A short busway duct has two steel side channels, and needs a plate above and an identical one below to close it. Each plate also seats a liner that holds three live bars, and must draw off their heat: 51 W a metre from each bar.

Datum: the duct's centre line and the face of its end flange, in mm.

- The channels' shelves are 216 long. The walls of their rails are 159 apart, with inside corners of radius 3. Slots 5.2 wide lie at ±68.5, at 31, 106 and 181.
- The liner's back has three ridges, at -30, -10 and +10, and a narrow foot at +30. The ridges stand 4.5 high, with 45 degree flanks and crests 4.9 wide.
- Clamp screws, M6, pass at ±54, 181 from the flange.

In a 50 kA fault the bars push the channels apart with 47 N a mm, shared by both plates. There are no vents. We make 1,000 ducts a year, so 2,000 plates.

The liner's shape decides the plate's. Five ribs, 4 deep and 20 apart, are pressed inward and leave grooves 5 wide at the bottom between them. The liner's ridges sit in these, so the bars are located sideways. The ribs' 45 degree flanks lie close to the liner's and take up heat over more area than a flat plate would.

DC01 of 1.5 mm forms such ribs readily. Holes and ribs are made on the punching turret, and the plate is then painted.

The plate also ties the channels together. Between rivets 75 apart, a fault loads each with 47 x 75 / 2 = 1.8 kN. The holes lie 8 from the edge. Tearing out would shear 2 x 5.4 x 1.5 = 16 mm², which at 160 MPa bears 2.6 kN.

The ribs stop 10 short of each end. Two 6.6 mm holes pass the clamp screws. Since ribs and holes are symmetrical about the centre line, the same plate fits above and below.

CAD program (CadQuery, mm):

```python
"""Stub plate, drawn as the upper one.

y = 0 is the far face of the 4 thick end flange, so every y here is 4 more than from the face that the plate meets.
The bolt of the joint at the duct's other end lies at y = 310."""

import cadquery as cq

NEAR_JOINT = 310
THIN = 1.5  # housing sheet; mild steel is folded to an inside radius of one thickness
CLEAR_M6 = 6.6
BAR_H = 80
BAR_PITCH = 20
WRAP = 1  # glass and polyester tape, class B
LINER = 1.5  # glass-polyester between a bar's edge and the steel, class B
DUCT_W = 162
ROLL_R = 3  # inside radius of the roll-formed side channels
PLATE_Z = BAR_H / 2 + WRAP + LINER  # inner face of top and bottom plate
DECK_Z = PLATE_Z + THIN
PLATE_W = DUCT_W - 2 * (THIN + ROLL_R)
HOUSING_SETBACK = 90
RIB_XS = [k * BAR_PITCH for k in range(-2, 3)]
RIB_H, RIB_TOP, RIB_R = 4, 7, 2  # their flanks lie close on the liners, for the heat; where they touch, the plate gives
RIB_BASE = RIB_TOP + 2 * RIB_H
RIB_MARGIN = 10
SEAM_X = 68.5
SEAM_PITCH = 75
SEAM_HOLE = 5.2
CLAMP_Y, CLAMP_X = 125, 54  # from the joint bolt
STUB_END = NEAR_JOINT - HOUSING_SETBACK
STUB_SEAM_YS = [35 + k * SEAM_PITCH for k in range(3)]
FLANGE_T = 4
SIDES = (-1, 1)

STUB_FIELD = (FLANGE_T + RIB_MARGIN, STUB_END - RIB_MARGIN)
STUB_CLAMP_YS = [NEAR_JOINT - CLAMP_Y]
start = FLANGE_T
end = STUB_END
first, last = STUB_FIELD

rib_base = cq.Sketch().rect(RIB_BASE, last - first).vertices().fillet(RIB_R + RIB_H)
ribs = (
    cq.Workplane("XY", origin=(0, 0, PLATE_Z))
    .pushPoints([(x, (first + last) / 2) for x in RIB_XS])
    .placeSketch(rib_base)
    .extrude(-RIB_H, taper=45, combine=False)
)

plate = (
    cq.Workplane("XY", origin=(0, (start + end) / 2, PLATE_Z))
    .box(PLATE_W, end - start, THIN, centered=(True, True, False))
    .union(ribs)
    .cut(ribs.translate((0, 0, THIN)))
)
plate = (
    plate.copyWorkplane(cq.Workplane("XY", origin=(0, 0, DECK_Z)))
    .pushPoints([(s * SEAM_X, y) for s in SIDES for y in STUB_SEAM_YS])
    .hole(SEAM_HOLE)
    .pushPoints([(s * CLAMP_X, y) for s in SIDES for y in STUB_CLAMP_YS])
    .hole(CLEAR_M6)
)

result = plate
```
